This block joins a robot's forearm to its wrist. The roll drive's output face is z = 0, with z up the forearm and y backward; it has a 13 mm pilot, 1.5 mm high, six M3 threads on a 26 mm circle and, on the same circle at x = 13, a 2.5 mm dowel that stands out 2.6 mm, and its wires come down the middle. Below lies the pitch drive, 52 mm across and 52 mm long, its axis along x at z = -38 and its output face at x = 20.5, with M3 threads in its sides at x = 4.5 and -9.5. The wires enter it from above at its back end, x = -21 to -31.5, and others go on toward the hand through a 9 mm port there, which faces down and 35 degrees to the rear.

Two cheeks that carry the hand bolt to flat sides at x = ±32. A link works on an 18 mm crank beside the output, in front of the axis. The forearm ends at z = 1.5, with a rebate from 26 to 29.4 mm radius that goes up to z = 5.9, in which a 7.5 mm wide stop may turn 336 degrees. Both drives peak at 30 N m.

Two drives at right angles leave little but a bored block, so I mill it from 6061: 64 x 64 mm in plan and 66.5 mm high, with its corners cut back.

The pitch drive slides into a 52 mm cross bore that leaves 6 mm flanks. Four screws through the flanks hold it, each taking about 290 N at peak. The 12 mm of metal above the bore carries the roll joint, and its six screws are driven up through the empty bore before the pitch drive goes in.

An 8.4 mm slot leads the wires from the middle to one side and squeezes a rubber grip, which stops their twist. A lug 7.5 mm wide and 5.5 mm high stands up at the rear for the roll stop. At 30 N m it meets 1.1 kN, so it has a foot 12 mm wide below it. A pocket in one side clears the link, and the sides are tapped for the cheeks.

The model, in CadQuery:

```python
"""Wrist housing."""

import cadquery as cq

STOP_PLAY, STOP_CORNER = 0.4, 1.6  # round a stop's lug in its rebate; the rebate's corners
GRIP_SLOT_R = 4.2
SLIP = 0.05
DOWEL_PLAY = 0.1  # of a drive's dowels in its links: the bore or the pilot centres it, and they only take torque

# the small drive
DRIVE_D = 52  # housing
DRIVE_LENGTH = 52  # from the output face to the cap's back
DRIVE_SHOULDER = 41.5  # to the housing's back
PILOT = 13
BOLT_CIRCLE = 26
BOLT_GRIP = 2.5
DOWEL, DOWEL_LENGTH = 2.5, 6
PILOT_HEIGHT = 1.5
BOARD = 1.6
SECOND_PORT = 215  # the small cap's onward port

M3, M3_PITCH, M3_CLEARANCE, M3_HEAD = 3, 0.5, 3.4, 6

WRIST_X = 32
WRIST_DRIVE_Z = -38
WRIST_FACE = 20.5
WRIST_CRANK = 18
WRIST_CRANK_T = 6
WRIST_EYE_R = 5.2
WRIST_LUG, WRIST_LUG_FOOT = (29, 7.5, 5.5), (12, 20, 30, 12)  # the roll stop, behind the roll drive's case: outer radius, width and height; its foot's width, front, back and depth
WRIST_SIDE = [(12, -66.5), (32, -58), (32, -14), (24, 0)]
CASE_SCREWS = [(WRIST_FACE - 16, 0), (WRIST_FACE - 30, 0)]
CASE_SCREW_SEAT = DRIVE_D / 2 + 3
CHEEK_SCREWS = [(y * k, z) for k in (-1, 1) for y, z in ((22, -12), (26.5, -54))]
CHEEK_THREAD = 8 - 2.5 + 2 * M3_PITCH


def stop_lug():
    """Stands on the link that a drive turns, close round the drive's case."""
    radius, width, height = WRIST_LUG
    return (
        cq.Workplane("XY")
        .circle(radius)
        .circle(DRIVE_D / 2 + STOP_PLAY)
        .extrude(height)
        .intersect(cq.Workplane("XY").box(width, 2 * radius, height, centered=(True, False, False)))
        .edges("|Z")
        .fillet(STOP_CORNER - STOP_PLAY)
    )


def make_wrist_housing():
    body = (
        cq.Workplane("YZ")
        .polyline(WRIST_SIDE + [(-y, z) for y, z in reversed(WRIST_SIDE)])
        .close()
        .extrude(WRIST_X, both=True)
    )
    body = body.edges("|X").edges(">Y or <Y").fillet(4)
    body = body.edges("|X").edges("<Z").fillet(6)
    body = body.edges("|X").edges(">Z").fillet(2)

    width, front, back, depth = WRIST_LUG_FOOT
    foot = (
        cq.Workplane("XY", origin=(0, front, -depth))
        .box(width, back - front, depth, centered=(True, False, False))
    )
    body = body.union(foot).union(stop_lug())

    # the pitch drive's bore
    body = body.cut(
        cq.Workplane("YZ", origin=(0, 0, WRIST_DRIVE_Z))
        .circle((DRIVE_D + SLIP) / 2)
        .extrude(WRIST_X + 1, both=True)
    )

    # the link's way
    way_x = WRIST_FACE + WRIST_CRANK_T - 0.5
    way_y = -WRIST_CRANK - WRIST_EYE_R - 0.5
    body = body.cut(
        cq.Workplane("XY", origin=(way_x, way_y, -70))
        .box(WRIST_X - way_x, -10 - way_y, WRIST_DRIVE_Z + 70, centered=False)
    )

    # cable way
    body = body.cut(
        cq.Workplane("XY")
        .center(-13, 0)
        .slot2D(26 + 2 * GRIP_SLOT_R, 2 * GRIP_SLOT_R)
        .extrude(-14)
    )

    # cable way
    port_plane = cq.Plane(
        origin=(WRIST_FACE - DRIVE_LENGTH - 1, 0, WRIST_DRIVE_Z), xDir=(0, 0, 1), normal=(1, 0, 0)
    )
    body = body.cut(
        cq.Workplane(port_plane)
        .transformed(rotate=(0, 0, SECOND_PORT))
        .center(22.5, -2.25)
        .rect(45, 13.5)
        .extrude(DRIVE_LENGTH + 1 - DRIVE_SHOULDER - BOARD)
    )

    # the roll drive's seat: the pilot's recess, dowel hole and screw holes
    top = cq.Workplane("XY")
    body = body.cut(top.circle(PILOT / 2).extrude(-PILOT_HEIGHT - 0.3))
    body = body.cut(
        top.pushPoints([(BOLT_CIRCLE / 2, 0)])
        .circle((DOWEL + DOWEL_PLAY) / 2)
        .extrude(-DOWEL_LENGTH / 2)
    )
    body = body.cut(
        top.polarArray(BOLT_CIRCLE / 2, 30, 360, 6).circle(M3_CLEARANCE / 2).extrude(-BOLT_GRIP)
    )
    body = body.cut(
        cq.Workplane("XY", origin=(0, 0, -BOLT_GRIP))
        .polarArray(BOLT_CIRCLE / 2, 30, 360, 6)
        .circle(M3_HEAD / 2)
        .extrude(-65)
    )

    # the pitch drive is held by four screws in its sides
    side = cq.Workplane("XZ", origin=(0, 0, WRIST_DRIVE_Z))
    body = body.cut(
        side.pushPoints(CASE_SCREWS).circle(M3_CLEARANCE / 2).extrude(CASE_SCREW_SEAT, both=True)
    )
    heads = (
        side.workplane(offset=CASE_SCREW_SEAT)
        .pushPoints(CASE_SCREWS)
        .circle(M3_HEAD / 2)
        .extrude(4)
    )
    body = body.cut(heads).cut(heads.mirror("XZ"))

    # tapped holes for the cheeks' screws
    cheek = cq.Workplane("YZ", origin=(WRIST_X, 0, 0))
    for d, depth in ((M3, CHEEK_THREAD), (M3 - M3_PITCH, CHEEK_THREAD + 2 * M3_PITCH)):
        holes = cheek.pushPoints(CHEEK_SCREWS).circle(d / 2).extrude(-depth)
        body = body.cut(holes).cut(holes.mirror("YZ"))
    return body


result = make_wrist_housing()
```
